Beside a pallet station, a 1 m long plastic ramp presses down a roller on each passing carrier. Two of these posts hold the ramp upright. Each is welded upright on a 5 mm floor plate with a 13.5 mm drain hole under the post's middle. Measured from the plate's top, one M12 bolt through the ramp's flat back meets the post at 355 mm, and the ramp's upper edge is at 380 mm. The nut can be reached only from the side away from the ramp. Allow 200 N in any direction at the bolt, all on one post. We make 80 a year.

The load is small, so stiffness and access decide. Square tube gives the ramp a flat face to bear on. In 40 × 40 × 2 mm S235, 200 N at 355 mm bends it by 0.2 mm and stresses it to 20 MPa.

The front wall has a 13.5 mm hole for the bolt. The rear wall has a 26 mm hole opposite, which lets the nut and its socket in. The bolt then clamps only the front wall and can't squeeze the tube flat. The post is 380 mm long and ends level with the ramp. It is sawn square and drilled in a jig. The top stays open, and plating fluid drains through the floor plate.

The model, in CadQuery:

```python
"""Ramp post."""

import math
import cadquery as cq

CLEAR = {3: 3.2, 5: 5.5, 6: 6.6, 8: 9, 10: 11, 12: 13.5}  # ISO 273


def in_tube(tube, z, across, wall, d, head):
    """A screw's hole in the wall that it clamps, and one for its nut and the socket in the wall behind."""
    screw = cq.Workplane("YZ", origin=(-across / 2, 0, z)).circle(d / 2).extrude(wall)
    socket = cq.Workplane("YZ", origin=(across / 2, 0, z)).circle(head / 2).extrude(-wall)
    return tube.cut(screw).cut(socket)


BAR = 40
BAR_WALL = 2
STOP_Z = 270
SIDE_ROLLER_D = 44
STOP_FOLD = 48
CRANK_L = 120
CRANK_ANGLE = 40
RAMP_H = 110
RAMP_BOLT_Z = 30
RAMP_ROLLER_Z = CRANK_L * math.sin(math.radians(CRANK_ANGLE - STOP_FOLD))
RAMP_AT_Z = STOP_Z + RAMP_ROLLER_Z + (SIDE_ROLLER_D + RAMP_H) / 2  # the middle of its back
RAMP_POST_L = 380
RAMP_FOOT_T = 5


def box_tube(w, h, wall, length):
    """Hollow section to EN 10219, along the plane's normal."""
    bore = (
        cq.Workplane("XY")
        .rect(w - 2 * wall, h - 2 * wall)
        .extrude(length)
        .edges("|Z")
        .fillet(wall)
    )
    return cq.Workplane("XY").rect(w, h).extrude(length).edges("|Z").fillet(2 * wall).cut(bore)


def make_ramp_post():
    post = box_tube(BAR, BAR, BAR_WALL, RAMP_POST_L)
    return in_tube(post, RAMP_AT_Z + RAMP_BOLT_Z - RAMP_FOOT_T, BAR, BAR_WALL, CLEAR[12], 26)


result = make_ramp_post()
```
